Fabric straps 3 mm thick hold a worn load-carrying frame to the wearer's arms, waist and back. Each strap is screwed to the frame, and this part lies between the strap and the screw heads so that the fabric doesn't tear out.

- Two M4 button-head screws, 24 mm apart across the strap; heads 7.6 mm in diameter and 2.2 mm high.
- The narrowest strap is 32 mm wide.
- On the arms it lies in an opening of a 10 mm foam lining. Screw heads must stay at least 5 mm below the foam's skin side.
- Pull on one strap: up to 200 N, shared by the two screws.
- Sweat, dust, daily wear; nothing may cut the fabric.
- 800 a year.

Two bare screw heads would press on only about 59 mm² of fabric. One plate under both heads presses on about 520 mm², or 480 on the narrowest strap, at least eight times as much, so friction carries the pull and the holes in the webbing don't have to.

I make it 36 × 16 mm. That leaves 3.75 mm of metal beyond each hole at the ends and 5.75 mm at the sides. It overhangs the 32 mm strap by 2 mm at each edge. The corners have a 5 mm radius so that they don't dig into the webbing.

The skin clearance leaves 2.8 mm for the thickness. With 2 mm, plate and head stand 4.2 mm high, 5.8 mm below the skin. The holes are 4.5 mm, free for M4.

It is flat, so I laser-cut it from 5052 sheet, which resists sweat well. Tumbling takes the sharp edge off, and paint finishes it.

The part in CadQuery (millimetres):

```python
"""Strap plate."""

import cadquery as cq

CLEARANCE = {3: 3.4, 4: 4.5, 5: 5.5, 6: 6.6, 8: 9}

STRAP_SCREWS, STRAP_PLATE = 24, (36, 16, 2)

length, width, thickness = STRAP_PLATE

result = (
    cq.Workplane("XY")
    .box(width, length, thickness)
    .edges("|Z")
    .fillet(5)
    .faces(">Z")
    .workplane(origin=(0, 0, 0))
    .pushPoints([(0, s * STRAP_SCREWS / 2) for s in (1, -1)])
    .hole(CLEARANCE[4])
)
```
